Behind the lid of a wall box, this piece swings 90° anticlockwise, seen from outside, under a fixed keeper and pulls the lid down onto a foam gasket that holds it 1.3 mm too high. Its datum is the spindle's axis and the plane of the keeper's underside: the keeper starts 11 to 11.5 mm from the axis, and the spindle brings a 7 mm square with rounded corners, 4 mm long from that plane inward, with up to 1 N m from the key. A 2.9 mm screw fixes it from behind, and a broken ring on the lid, 15 mm inside and 19.7 mm outside diameter, reaches 4 mm in from near the plane and must stop it at both ends of the turn. The yearly need is 60,000.

The cam has to lift, hold and stop. I mould it in PA6-GF30, which is stiff enough for a short arm and slides on a plastic keeper.

The arm is 10 mm wide, 4 mm thick and reaches 20 mm from the axis, so it lies at least 8 mm under the keeper. Its sides meet the ends of the broken ring, which gives both stops without another piece.

The gasket holds the lid 1.3 mm high, so the arm's leading edge has a ramp 2 mm deep. It slips under the keeper with 0.7 mm to spare and then draws the lid down. The tip is sloped too. The flat behind the ramp carries the load when locked, so the lid doesn't push the cam back.

A 14 mm hub, 6 mm deep, turns inside the ring. It has a 7.1 mm square hole and a floor 2 mm thick for the screw.

The part in CadQuery (millimetres):

```python
"""Lock cam. The z axis is the spindle's and points out of the box; the keeper's underside lies at z = CAM_TOP = -4.2, not at z = 0."""

import cadquery as cq

PLAY = 0.1
WELL_FLOOR = 4
SQUARE = 7
SQUARE_LENGTH = 4
CAM_TOP, CAM_WIDTH, CAM_REACH, CAM_HUB, CAM_BOSS = -WELL_FLOOR - 0.2, 10, 20, 6, 14  # the z of the cam's outer face, then its sizes

half, ramp = CAM_WIDTH / 2, 2
top = cq.Workplane("XY", origin=(0, 0, CAM_TOP))

cam = (
    top.center((CAM_REACH - half) / 2, 0)
    .rect(CAM_REACH + half, CAM_WIDTH)
    .extrude(-SQUARE_LENGTH)
    .edges("|Z")
    .fillet(4)
)
cam = cam.union(top.circle(CAM_BOSS / 2).extrude(-CAM_HUB))

# Ramps on the leading edge and the tip draw the cover down onto its gasket
cam = cam.cut(
    cq.Workplane("YZ", origin=(10.5, 0, 0))
    .polyline([(0.5, CAM_TOP), (half, CAM_TOP - ramp), (half, CAM_TOP)])
    .close()
    .extrude(CAM_REACH)
)
cam = cam.cut(
    cq.Workplane("XZ")
    .polyline([(CAM_REACH - 5, CAM_TOP), (CAM_REACH, CAM_TOP - ramp), (CAM_REACH, CAM_TOP)])
    .close()
    .extrude(half, both=True)
)

cam = cam.cut(top.rect(SQUARE + PLAY, SQUARE + PLAY).extrude(-SQUARE_LENGTH))
cam = cam.cut(top.circle(3.2 / 2).extrude(-CAM_HUB))

result = cam
```
